- Connects a contactor to a motor controller in a 24 V field rover. Both are screwed to one plate.
- Datum: the plate's top face, and the contactor's stud as y = 0.
- Contactor stud: M8, upright; the seat for this part is at height 95 mm.
- Controller stud: M8, upright, at y = 94 mm in the same line; its seat is at height 43.5 mm.
- In the way: the contactor's body reaches y = 14 mm up to height 88 mm. Behind its stud, at y = -15 mm, an insulating wall rises to height 110 mm. The controller's foot begins at y = 69 mm and its body at y = 81 mm, 40 mm high.
- Current: 60 A for long periods, 152 A in peaks, 240 A at the very most.
- Vibration, and damp air. Other live studs stand close by.
- One a year.

The studs are 94 mm apart with 51.5 mm between their seats. A lead with two crimped lugs could hardly bend in that space, so the link is a solid copper bar folded to a Z.

The upright web stands 49 mm from the contactor's stud. That puts it in the free gap between the two bodies, 35 mm from one and 17 mm from the other's foot. The inside bends have a radius of 3 mm, equal to the thickness.

The bar is 24 x 3 mm, 72 mm². At the 9 mm stud holes 45 mm² remain, so 240 A gives 5.3 A/mm² and steady running 1.3. Each end runs 8.5 mm past its hole.

It is laser cut from sheet, folded, tinned and powder coated with epoxy. Only the contact pads stay bare, and the coating keeps a dropped spanner off the live copper between the studs.

The model, in CadQuery:

```python
"""Contactor link. A Z from the contactor down to the controller: its web lies on z = 0, and x runs down it.

x = 0 is the contactor's seat, 95 mm above the plate. z runs toward the controller, and z = 0 is 49 mm from the contactor's stud.
The constants count y from the rover's middle, where that stud stands at -414.
"""

import cadquery as cq
from cadquery.selectors import NearestToPointSelector as Near

BAR_W, BAR_T, BAR_HOLE, BAR_END = 24, 3, 9, 13
PLUS_X = 70
STUDS_Y = -320
STUD_SEAT = 43.5
CONTACTOR_AT, CONTACTOR_H, CONTACTOR_PITCH, RISER_Y = (PLUS_X, -430), 92, 32, -365

drop, high, low = CONTACTOR_H + BAR_T - STUD_SEAT, CONTACTOR_AT[1] + CONTACTOR_PITCH / 2 - RISER_Y, STUDS_Y - RISER_Y
bar = (
    cq.Workplane("XZ")
    .polyline([(0, high - BAR_END), (0, 0), (drop, 0), (drop, low + BAR_END), (drop - BAR_T, low + BAR_END), (drop - BAR_T, BAR_T), (-BAR_T, BAR_T),
               (-BAR_T, high - BAR_END)])
    .close()
    .extrude(BAR_W / 2, both=True)
    .edges(Near((0, 0, 0)) + Near((drop - BAR_T, 0, BAR_T)))
    .fillet(BAR_T)
    .edges(Near((drop, 0, 0)) + Near((-BAR_T, 0, BAR_T)))
    .fillet(2 * BAR_T)
    .copyWorkplane(cq.Workplane("YZ", origin=(drop, 0, 0)))
    .pushPoints([(0, high), (0, low)])
    .hole(BAR_HOLE)
)

result = bar
```
